On each side of a mobile robot, a swinging wheel carrier hangs on a pin between two upright lugs, and this piece carries those lugs out from the chassis. Measured from the robot's centre plane, the lengthwise chassis rib ends at 140.5 mm, and the lugs, 10 mm thick and 36 mm wide, stand at 188.7 to 198.7 and at 257.3 to 267.3 mm; a 5 mm steel floor plate runs underneath. The pin brings up to 3.3 kN upward at 228 mm, the carrier passes 17 mm above the plate between the lugs, and 3,000 pieces are needed a year.

This is a short cantilever with little height. I saw it from S355 flat bar, 50 by 15 mm and 129.5 mm long, and weld it to the floor plate and the chassis rib. The 15 mm leaves 2 mm under the swinging carrier.

The moment at the chassis rib is 3.3 kN × 87.5 mm = 289 N m. The bar alone would take it at 154 MPa; with the same width of floor plate it falls to 87 MPa.

The width of 50 mm leaves 7 mm on each side of the lugs for their weld fillets. The outer end lies at 270 mm, just beyond the outer lug, so that both lugs stand fully on the bar. There are no holes, so one plain saw length serves both sides.

The part in FreeCAD (millimetres):

```python
"""Pivot rib."""

import FreeCAD as App
import Part
from FreeCAD import Vector

RIB_X = 128
LONG_RIB = (25, 760, 22)
RIB = (30, 15)
PIVOT_RIB_W = 50
PIVOT_RIB_END = 270


def outrigger(width, height, end):
    """A rib from the long rib outward; x is the product's."""
    inner = RIB_X + LONG_RIB[0] / 2
    return Part.makeBox(end - inner, width, height, Vector(inner, -width / 2, 0))


rib = outrigger(PIVOT_RIB_W, RIB[1], PIVOT_RIB_END)

result = rib
Part.show(result)
```
